A spool of welding wire, 300 mm across and 103 mm wide, turns on a robot's turret and must be kept free of dust while the wire stays in view. This part is the fixed half on the spindle's side. Its seat is a flat Ø132 plate with three M5 threads on a 120 mm circle. The spool begins 10 mm from that seat, and the other half's rim lies 63.5 mm from it. The hub is already mounted and reaches a radius of 50.4 mm, so the part has to pass over it. Seen from behind the plate, the wire leaves 176° counter-clockwise from one screw, crossing up to 34 mm from the joint and 15 mm to either side. We build 300 a year.

Seeing the wire calls for a clear plastic, and 300 a year calls for a cheap tool, so the shell is vacuum formed from 3 mm PETG, which draws down to about 2 mm. PETG is tough enough for a workshop and forms without clouding.

It is a round dish, 63 mm deep, which leaves a 0.5 mm gap to the other half. The radius grows from 158 mm at the base to 163 mm at the rim, so it comes off the mould. A 22 mm corner keeps the sheet from thinning there and still clears the spool's edge by nearly 3 mm.

The base has a 104 mm hole that slips over the hub, and three 6 mm screw holes. A notch in the rim, 84 mm wide and 35 mm deep, lets the wire out from every turn of the coil without rubbing.

The model, in CadQuery:

```python
"""Inner spool shell: z = 0 on the rim, the face on the seat at z = 63. The wire's 176° count from the screw hole at 180°, so the notch lies at -4°."""

import cadquery as cq

GUIDE_TURN = 154
SHELL_R = 163
SHELL_DEPTH = 63
SHELL_WALL = 2
SHELL_CIRCLE, SHELL_HOLE = 120, 104
WIRE_WINDOW, WIRE_WINDOW_TURN = (84, 35), GUIDE_TURN + 22  # a notch in both rims, which the wire clears from every turn of the coil


def wire_window(turn):
    wide, deep = WIRE_WINDOW
    return (
        cq.Workplane("XY", origin=(0, 0, -1))
        .center(SHELL_R - 5, 0)
        .slot2D(wide, 20, 90)
        .extrude(deep + 1)
        .rotate((0, 0, 0), (0, 0, 1), turn)
    )


def shell_form(wall=0):
    """The outside of a spool shell, or with its wall the inside."""
    return (
        cq.Workplane("XZ")
        .polyline([(0, 0), (SHELL_R - wall, 0), (SHELL_R - 5 - wall, SHELL_DEPTH - wall), (0, SHELL_DEPTH - wall)])
        .close()
        .revolve(360, (0, 0, 0), (0, 1, 0))
        .faces(">Z")
        .edges()
        .fillet(22 - wall)
    )


shell = shell_form().cut(shell_form(SHELL_WALL))

# hub hole
shell = shell.faces(">Z").workplane(origin=(0, 0, SHELL_DEPTH)).hole(SHELL_HOLE)

shell = shell.cut(wire_window(WIRE_WINDOW_TURN - 180))

# screw holes
shell = (
    shell.faces(">Z")
    .workplane(origin=(0, 0, SHELL_DEPTH))
    .polarArray(SHELL_CIRCLE / 2, 60, 360, 3)
    .hole(6, 4)
)

result = shell
```
